The rear legs of our rollator end in open aluminium tube just behind the walker's heels. Please design what closes them. The tube is oval, 55 × 32 mm with 15 mm corners, cut square, and points down and back.

From the cut end, a 28 mm round sleeve crosses the tube with its centre 40 mm in, and stands out of both sides. On the outer side the wheel's hub turns, 23 mm from the tube's middle plane. Nothing may touch it. The closure should keep out water and dirt, take knocks from shoes and kerbs, and not come off by itself. There's no load beyond that. We use 6,000 a year, and they're put on by hand.

A soft cap that grips the tube needs no screw or glue, so this is moulded in EPDM, which stands weather and knocks. Its inside is 53.5 × 30.5 mm at the mouth and about 0.4 mm tighter at the bottom, so it has to stretch by 3 to 4% over the 55 × 32 tube, which still goes on by hand, and it holds by that. An inside only 0.3 mm smaller than the tube at the mouth wouldn't hold surely: it would stretch by only 0.6% there and 1.5% at the bottom, and 0.3 mm is less than the ±0.4 mm or so by which moulded rubber of this size varies, so a loose one could be knocked off.

It reaches 20 mm up the tube. The crossing sleeve begins 26 mm from the end, so 6 mm stay free. The walls are about 3.5 mm thick, which puts the outside 18.8 mm from the middle plane as moulded and at most 19.6 mm once stretched over the tube, and leaves over 3 mm to the turning hub. The end is 2.5 mm thick, with its edge rounded at 2.5 mm for the sake of heels. Light draft inside and out lets it leave the mould.

CAD program (CadQuery, mm):

```python
"""Leg cap. Stretched over the rear leg's end, which lies at z = 0."""

import cadquery as cq

LEG_DEEP, LEG_WIDE, LEG_CORNER = 55, 32, 15


def oval(deep, wide, corner):
    return cq.Sketch().rect(deep, wide).vertices().fillet(corner)


def leg_section(grow=0):
    return oval(LEG_DEEP + 2 * grow, LEG_WIDE + 2 * grow, LEG_CORNER + grow)


cap = (
    cq.Workplane("XY", origin=(0, 0, -20))
    .placeSketch(leg_section(2.8))
    .extrude(22.5, taper=1)
    .faces(">Z")
    .edges()
    .fillet(2.5)
)
leg = (
    cq.Workplane("XY", origin=(0, 0, -20))
    .placeSketch(leg_section(-0.75))  # smaller than the tube, so that the cap grips it
    .extrude(20, taper=0.55)
)

result = cap.cut(leg)
```
